A spice carousel turns on this part, which joins its hollow post to a fixed spigot. Heights are from the spigot's thrust ring.

- Spigot: ABS, 24 mm across at the ring, 23.4 mm at height 30. The ring is 29 mm across.
- A fixed 8.6 mm boss continues upward from the spigot and carries a 12 mm washer, underside at height 32.5.
- Post: 40 mm outside, 36 mm bore narrowing 1° a side, foot at height 1.6. It is closed above, and pushed on last, blind.
- In the post are two windows on ±y, 12 wide and 4 high, lower edges at height 13.2, and two keys on ±x, 6 wide and 1.3 proud at the foot, along the whole bore.
- Loads: 10 N down, 40 N up, tilt from one-sided loading, and a hand's 50 N down on the carousel's edge, 72 mm from the axis.
- It must turn freely unlubricated, and the post must come off for cleaning.

Quantity: 100,000 a year.

Acetal slides well on ABS without grease, so one moulding can be journal, thrust washer and latch. The bore follows the spigot's taper with 0.15 mm a side. The closed top has a 9.2 mm hole, so the washer overlaps it by 1.4 mm a side, and a height of 32.1 mm leaves 0.4 mm of end play. A hand on the carousel's edge loads the ends of the 30 mm journal with about 50 × 72 / 30 = 120 N each, which is little for a 24 mm bore.

Outside, a 14.5 mm plug enters the post with 0.25 mm across, and four ribs, 0.03 mm tight, stop it rocking. Two 11 mm fingers carry barbs that catch 0.6 mm in the windows. The catches are square so that a pull can't cam them in, and at 40 N they bear 40 / (2 × 9.5 × 0.6) = 3.5 MPa. Pressed in through the windows, they free the post.

Keyways 6.3 mm wide at the foot flare at 30° to lead the keys in. Until they line up, the post stands on the plug's rim, above the barbs. Two slides form the barbs.

CAD program (FreeCAD, mm):

```python
"""Bearing bush. Its flange is the thrust washer, and its top lies under the retaining washer. Its ribs are tight in the post, and two fingers snap into the windows.
Until the keys are in its keyways, the post stands on the rim of its plug, clear of the barbs."""

from math import radians, tan

import FreeCAD as App
import Part
from FreeCAD import Vector

WALL = 2  # of the stand
DRAFT, INNER_FILLET = 1, 0.5
LEAN, POST_LEAN = tan(radians(0.6)), tan(radians(DRAFT))  # draft of bores and ribs, and of the post
PLAY = 0.15  # a side, between mouldings that turn
FIT = 0.25  # across, between mouldings that plug together
SPIGOT_R = 12
SPIGOT_H = 30
BUSH_WALL = 1.6
BUSH_HOLE = 9.2
BUSH_RIBS = 4
PLUG_H, PLUG_SNAP_Z, FINGER_W, FINGER_SLIT = 14.5, 12, 11, 2
FINGER_BARB, FINGER_ARC, RIB_CRUSH = 0.6, 30, 0.03
KEYWAY_H, KEYWAY_FLARE = 3, 30  # the straight foot of each keyway in the plug, and the angle of the lead-in above it
BUSH_H = SPIGOT_H + 0.5 + BUSH_WALL
POST_R = 20
POST_BORE = POST_R - WALL
POST_SNAP_R = POST_BORE - PLUG_SNAP_Z * POST_LEAN
KEY_W = 6
DISC_R = 85
ORIGIN, X_AXIS, Z_AXIS = Vector(0, 0, 0), Vector(1, 0, 0), Vector(0, 0, 1)


def face(points):
    """A flat face with the corners (x, y, z)."""
    return Part.Face(Part.makePolygon([Vector(*p) for p in [*points, points[0]]]))


def barb(bore, z, arc, depth, ramp):
    """A short snap barb, centred on +x, on a wall that plugs into the bore. From below: catch, crest, lead-in."""
    r, crest = bore - FIT / 2, bore + depth
    low, high = z - ramp * (crest - r), z + 0.6 + 2.4 * (crest - r)
    points = [(r, low), (crest, z), (crest - 0.02, z + 0.6), (r, high), (r - 0.5, high), (r - 0.5, low)]
    profile = face([(x, 0, z) for x, z in points])
    return profile.revolve(ORIGIN, Z_AXIS, arc).rotated(ORIGIN, Z_AXIS, -arc / 2)


def rib(points, root):
    """A radial rib along +x with the outline (r, z), thinner toward its lower edge."""
    top, bottom = max(z for _, z in points), min(z for _, z in points)
    edge = root / 2 - (top - bottom) * LEAN
    section = face([(0, -edge, bottom), (0, edge, bottom), (0, root / 2, top), (0, -root / 2, top)])
    side = face([(r, -root, z) for r, z in points])
    return side.extrude(Vector(0, 2 * root, 0)).common(section.extrude(Vector(DISC_R, 0, 0)))


def keyways(inside):
    """Two slots through the bush's plug, on +x and -x, outside a radius. They flare upward, to lead the post's keys in."""
    foot = KEY_W / 2 + PLAY
    throat = foot + KEYWAY_H * POST_LEAN
    mouth = throat + (PLUG_H - KEYWAY_H) * tan(radians(KEYWAY_FLARE))
    side = [(foot, BUSH_WALL), (throat, BUSH_WALL + KEYWAY_H), (mouth, BUSH_WALL + PLUG_H)]
    section = face([(-POST_R, y, z) for y, z in side + [(-y, z) for y, z in side[::-1]]])
    return section.extrude(Vector(2 * POST_R, 0, 0)).cut(Part.makeCylinder(inside, BUSH_H))


bore, ceiling, plug_top = SPIGOT_R + PLAY, BUSH_H - BUSH_WALL, BUSH_WALL + PLUG_H
top_bore, plug_r = bore - ceiling * LEAN, POST_BORE - FIT / 2
plug_bore, rib_r = plug_r - BUSH_WALL, POST_BORE + RIB_CRUSH
flange = [(bore + INNER_FILLET, 0), (POST_R, 0), (POST_R, BUSH_WALL), (plug_r, BUSH_WALL)]
plug = [(plug_r - PLUG_H * POST_LEAN, plug_top), (plug_bore + 0.1, plug_top), (plug_bore - 0.1, BUSH_WALL)]
sleeve = [
    (bore + BUSH_WALL, BUSH_WALL),
    (top_bore + BUSH_WALL, BUSH_H),
    (BUSH_HOLE / 2, BUSH_H),
    (BUSH_HOLE / 2, ceiling),
    (top_bore, ceiling),
    (bore, INNER_FILLET),
]
outline = [(bore + 0.5, BUSH_WALL), (rib_r, BUSH_WALL), (rib_r - (ceiling - BUSH_WALL) * POST_LEAN, ceiling), (bore + 0.5, ceiling)]
web = rib([(r, -z) for r, z in outline], root=BUSH_WALL).rotated(ORIGIN, X_AXIS, 180)
hook = barb(POST_SNAP_R, BUSH_WALL + PLUG_SNAP_Z, FINGER_ARC, FINGER_BARB, ramp=0)  # a square catch, so that a pull on the post can't cam it out

corners = [Vector(r, 0, z) for r, z in [plug[-1], *sleeve[:2], sleeve[-2]]]
section = face([(r, 0, z) for r, z in [*flange, *plug, *sleeve]])
bush = section.revolve(ORIGIN, Z_AXIS, 360)
rims = [
    e
    for e in bush.Edges
    if isinstance(e.Curve, Part.Circle) and any((e.Vertexes[0].Point - p).Length < 0.01 for p in corners)
]
bush = bush.makeFillet(INNER_FILLET, rims)
bush = bush.cut(keyways(plug_bore - 2 * INNER_FILLET))
webs = [web.rotated(ORIGIN, Z_AXIS, (180 + 360 * i) / BUSH_RIBS) for i in range(BUSH_RIBS)]
hooks = [hook.rotated(ORIGIN, Z_AXIS, angle) for angle in (90, 270)]
bush = bush.multiFuse(webs + hooks).removeSplitter()

slit_z, slit_y = BUSH_WALL + INNER_FILLET, -1.5 * FINGER_SLIT
low, high = FINGER_SLIT / 2, FINGER_SLIT / 2 + PLUG_H * POST_LEAN
slit = face([
    (-low, slit_y, slit_z),
    (low, slit_y, slit_z),
    (high, slit_y, slit_z + PLUG_H),
    (-high, slit_y, slit_z + PLUG_H),
]).extrude(Vector(0, 3 * FINGER_SLIT, 0))
slits = [
    slit.translated(Vector(i * (FINGER_W + FINGER_SLIT) / 2, j * plug_bore, 0))
    for i in (-1, 1)
    for j in (-1, 1)
]

result = bush.cut(slits).removeSplitter()
Part.show(result)
```
